Please close the painted front border of our oven cabinet below the door opening. The part also holds the foot of the hot liner's front frame.

From the middle of the cabinet's lower front edge, x to the right, y backward, z up:

- The side walls' front borders end at x = ±350. They are 1.2 thick, with their faces at y = 0, and the front should look like one surface.
- The base pan's upturned rim stands behind, its face at y = 1.2 and its top at z = 30.
- Three standoffs with 7.1 mm bodies, pressed in from behind, sit at x = 0 and ±220, z = 37.5. The middle one locates the liner sideways. The liner's weight rests elsewhere.
- A mica strip, 699 x 20, is glued to the front from z = 27.5 to 47.5.
- The liner's underside, at up to 200 °C, is at z = 96.5, with wool in between.

People touch this border. 600 ovens a year, one each.

A flat strip does this job: 700 x 50 in 1.2 mm DC01, laser-cut, with no bends. It is welded into the shell and powder-coated with it.

The length fills the space between the side borders, and the same 1.2 mm thickness brings the faces flush while the back lies on the pan's rim. The lower 30 mm laps that rim, which leaves plenty of room for spot welds.

The top edge is at z = 50. That backs the whole mica strip with 2.5 mm to spare, and still leaves 46.5 mm for wool below the hot liner. A taller sill would only bring painted steel closer to the heat.

The three 7.1 mm holes are 12.5 mm below the top edge. Their lower edges clear the pan's rim by about 4 mm, so the standoffs can be pressed in from behind and don't foul the rim when the sill is welded on.

CAD program (build123d, mm):

```python
"""Sill, drawn flat: the origin is the middle of its front face, x points to the cabinet's left, y up and z backward.
The places SILL and THROAT count heights from the floor, 100 below the cabinet's lower edge."""

from build123d import *

RIGHT = (1, 0, 0)
BACK = (0, 1, 0)
FRONT = (0, -1, 0)
ABOVE = (Align.CENTER, Align.CENTER, Align.MIN)
WIDTH = 800
BASE_Z = 100
DECK_Z = 1195
MID_Z = (BASE_Z + DECK_Z) / 2
SKIN = 1.2
INOX = 1.0
JAMB = 50
ROOM_W = 600
ROOM_H = 900
THROAT_B, BREAK_W, BREAK_T = 70, 20, 2  # throat frame and its mica strips
THROAT_Y, THROAT_SPAN = -BREAK_T - INOX, 2 * THROAT_B - BREAK_W
THROAT_GRIDS = (ROOM_W + THROAT_SPAN, 300, 2, 4), (220, ROOM_H + THROAT_SPAN, 3, 2)
THROAT_PLAY = 0.8  # under the washers; powder coat and the mica's adhesive take half of it
CLINCH_POST_D = 7.1


def facing(way, x, y, z):
    """A place whose z points that way; on an upright face its y points up."""
    return Location(Plane((x, y, z), RIGHT if way[2] else (-way[1], way[0], 0), way))


def grid(seat, dx, dy, nx, ny, z=0):
    return [seat * Pos((i - (nx - 1) / 2) * dx, (j - (ny - 1) / 2) * dy, z) for i in range(nx) for j in range(ny)]


def grids(seat, patterns, z=0):
    return [place for pattern in patterns for place in grid(seat, *pattern, z)]


SILL = facing(BACK, 0, 0, BASE_Z + JAMB / 2)
THROAT = facing(FRONT, 0, THROAT_Y, MID_Z)
THROAT_SCREWS = grids(THROAT, THROAT_GRIDS, THROAT_PLAY)


def drill(seat, places, d, reach=16):
    """Holes in the piece that sits at seat, one under each fastener."""
    with Locations(*[seat.inverse() * p for p in places]):
        Cylinder(d / 2, 2 * reach, mode=Mode.SUBTRACT)


w = WIDTH - 2 * JAMB
h = JAMB
t = SKIN
seat = SILL
places = THROAT_SCREWS
d = CLINCH_POST_D

with BuildPart() as flat:
    Box(w, h, t, align=ABOVE)
    if places:
        drill(seat, places, d, 30)

result = flat.part
```
